- Job: tells two fork light switches where a carousel stands, every 3°, and where its zero is.
- Datum: the carousel's axis and the top face of its belt wheel, on which the part lies.
- The wheel has a 36 mm hub standing above that face, and three M3 threads on a 26 mm radius at 60°, 180° and 300°.
- With the carousel at zero, the position switch is at +21° and the zero switch at -21°.
- Fork gaps are 5 mm high, centred 0.5 mm above the wheel's face. Beams cross at radius 73 (position) and 70 mm (zero).
- Nothing may pass radius 77 mm, where the zero fork's gap ends.
- Turns at up to 150°/s. One runs under a cold store, where damp is possible.
- 800 a year.

Both switches can read one disc if the slots differ in depth. I cut 120 slots, 1.8 mm wide, into a rim of 75 mm radius. They reach in to 71.5 mm, so the beam at 73 sees every one and the beam at 70 sees none. One slot, at -21°, goes down to 68 mm and is the only one the zero switch sees. At radius 73 the pitch is 3.8 mm, so slot and tooth are nearly equal.

Laser cutting makes the whole outline in one pass with no tool to pay for. The sheet is 1 mm stainless: opaque, flat, and safe from rust without a coating that could narrow the slots. It leaves 2 mm to each side of the fork. The 36.4 mm centre hole locates on the hub, and three 3.4 mm holes take the screws.

The model, in CadQuery:

```python
"""Code disc."""

from math import cos, radians, sin
import cadquery as cq

CLEAR = {2: 2.4, 3: 3.4, 4: 4.5, 5: 5.5, 8: 9}  # clearance holes, ISO 273 medium


def polar(r, angle, about=(0, 0)):
    return about[0] + r * cos(radians(angle)), about[1] + r * sin(radians(angle))


def ring(r, count, first=0):
    return [polar(r, first + 360 * k / count) for k in range(count)]


DISC_BOLTS = ring(26, 3, 60)
DISC_R = 75
DISC_SENSORS = [(84, 21), (81, -21)]  # radius and angle of the faces that the fork switches are screwed to: position, zero; only the zero switch's angle is used here
CUVETTES = 120


def make_code_disc():
    return (
        cq.Workplane("XY")
        .circle(DISC_R)
        .circle(18.2)
        .extrude(1)
        .polarArray(DISC_R, 0, 360, CUVETTES)
        .rect(7, 1.8)
        .cutBlind(1)
        .polarArray(DISC_R, DISC_SENSORS[1][1], 360, 1)  # one deeper slot marks zero
        .rect(14, 1.8)
        .cutBlind(1)
        .pushPoints(DISC_BOLTS)
        .circle(CLEAR[3] / 2)
        .cutBlind(1)
    )


result = make_code_disc()
```
